- Holds a spring-loaded toy missile in its barrel until a child presses with a finger.
- Datum: a point on the barrel's axis. The missile's neck, 2.8 mm thick, runs from 1.8 mm ahead of it to 1.4 mm behind. The 4.6 mm collar behind the neck pushes forward with up to 3.9 N.
- The barrel's bore is 5.1 mm and its outside about 11 mm. A slot 7.8 wide and 2.8 mm long crosses it at the datum.
- The finger's opening, 5.6 × 4.6 mm, is centred 12.6 mm ahead of the datum. The housing's inner face there is 9.8 mm from the axis, and its outer face about 16.6 mm.
- On the side away from the finger, with its axis through the datum, a return spring (4 mm outside, 3.3 inside) sits on a floor 13.5 mm from the axis. The rim round it is 8 mm from the axis.
- Travel: 2 mm. Pressed, the bore must be clear.
- 200,000 needed yearly.

Finger and neck lie 12.6 mm apart along the barrel, so a bridge joins button and catch in one acetal moulding. Acetal slides dry in the barrel's slot.

- **Catch:** a plate 7.4 mm wide and 2.4 mm thick, with an oval eye. At rest the eye's far edge stands 1.5 mm from the axis. It clears the neck by 0.1 mm and overlaps the collar by 0.8 mm. Pressed 2 mm, that edge is 3.5 mm away and the near one 2.8 mm, so both clear the 2.55 mm radius of the bore.
- **Stops:** the bridge's front meets the housing at 9.8 mm. The plate's back, at 6 mm, meets the spring seat's rim after 2 mm.
- **Bridge:** 2 mm thick. It leans and tapers to leave the mould, and still clears the barrel when pressed.
- **Button:** 5 × 4 mm, ending 20 mm from the axis, with its edge rounded by 0.5 mm.
- **Spigot:** 2.2 mm in diameter, it centres the return spring.

The part in build123d (millimetres):

```python
"""Fire button. Button and catch in one, with the catch lying flat: +y is toward the finger. The far edge of its eye hooks the missile's neck."""

import math
from build123d import *

MISSILE_D = 4.6
BARREL_BORE = MISSILE_D + 0.5
BUTTON_V = 17.5
BUTTON = (5, 4)
BUTTON_TIP = 20
CATCH_WIDTH, CATCH_T, CATCH_BITE, CATCH_FRONT, CATCH_BACK = 7.4, 2.4, 0.8, 9.8, -6
CATCH_V, CATCH_BRIDGE_T = 30.1, 2  # a bridge joins the button to the catch, which lies at the missile's neck


def tan(degrees):
    return math.tan(math.radians(degrees))


def rect(u0, u1, v0, v1, r=0):
    return [(u0, v0, r), (u1, v0, r), (u1, v1, r), (u0, v1, r)]


def corners(outline):
    """Each corner (u, v[, radius]) with the directions in which the outline reaches and leaves it."""
    points = [Vector(p[0], p[1]) for p in outline]
    for k, p in enumerate(points):
        yield p, (p - points[k - 1]).normalized(), (points[(k + 1) % len(points)] - p).normalized(), outline[k][2] if len(outline[k]) > 2 else 0


def contour(outline, w=0):
    bends, up = [], Vector(0, 0, w)
    for p, a, b, r in corners(outline):
        half = math.radians(a.get_angle(b)) / 2
        bends.append([p - a * r * math.tan(half), p + (b - a).normalized() * r * (1 / math.cos(half) - 1), p + b * r * math.tan(half)] if r else [p])
    edges = []
    for bend, following in zip(bends, bends[1:] + bends[:1]):
        if len(bend) > 1:
            edges.append(Edge.make_three_point_arc(*(p + up for p in bend)))
        edges.append(Edge.make_line(bend[-1] + up, following[0] + up))
    return Wire(edges)


def tiers(*levels):
    """A faceted solid through (w, outline) levels."""
    return Solid.make_loft([contour(outline, w) for w, outline in levels], ruled=True)


def join(*solids):
    add(solids, clean=False)


def catch_bridge():
    """Its ends as (z, half width, y of its back, y of its front): it leans and tapers to leave the mould."""
    lean = (CATCH_V - BUTTON_V + 3.2) * tan(0.7)
    return [(BUTTON_V - CATCH_V - BUTTON[1] / 2 - 0.2, CATCH_WIDTH / 2 - lean, CATCH_FRONT - CATCH_BRIDGE_T + 0.02, CATCH_FRONT),
            (CATCH_T / 2, CATCH_WIDTH / 2, CATCH_FRONT - CATCH_BRIDGE_T - lean, CATCH_FRONT - lean)]


eye, reach = BARREL_BORE / 2, CATCH_FRONT - 1
with BuildPart() as button:
    with BuildSketch():
        with Locations((0, (reach + CATCH_BACK) / 2)):
            Rectangle(CATCH_WIDTH, reach - CATCH_BACK)
        with Locations((0, CATCH_BITE + eye - MISSILE_D / 2 + 0.6)):
            SlotCenterToCenter(1.2, BARREL_BORE, rotation=90, mode=Mode.SUBTRACT)
    extrude(amount=CATCH_T / 2, both=True)
    join(tiers(*((z, rect(-half, half, back, front)) for z, half, back, front in catch_bridge())))
    with BuildSketch(Plane.XZ.offset(-reach)):
        with Locations((0, BUTTON_V - CATCH_V)):
            RectangleRounded(*BUTTON, 1.6)
    extrude(amount=reach - BUTTON_TIP)
    fillet(button.faces().sort_by(Axis.Y)[-1].edges(), 0.5)
    with BuildSketch(Plane.XZ.offset(-CATCH_BACK)):  # the spring's spigot
        Circle(CATCH_T / 2 - 0.1)
    extrude(amount=2.5)

result = button.part
```
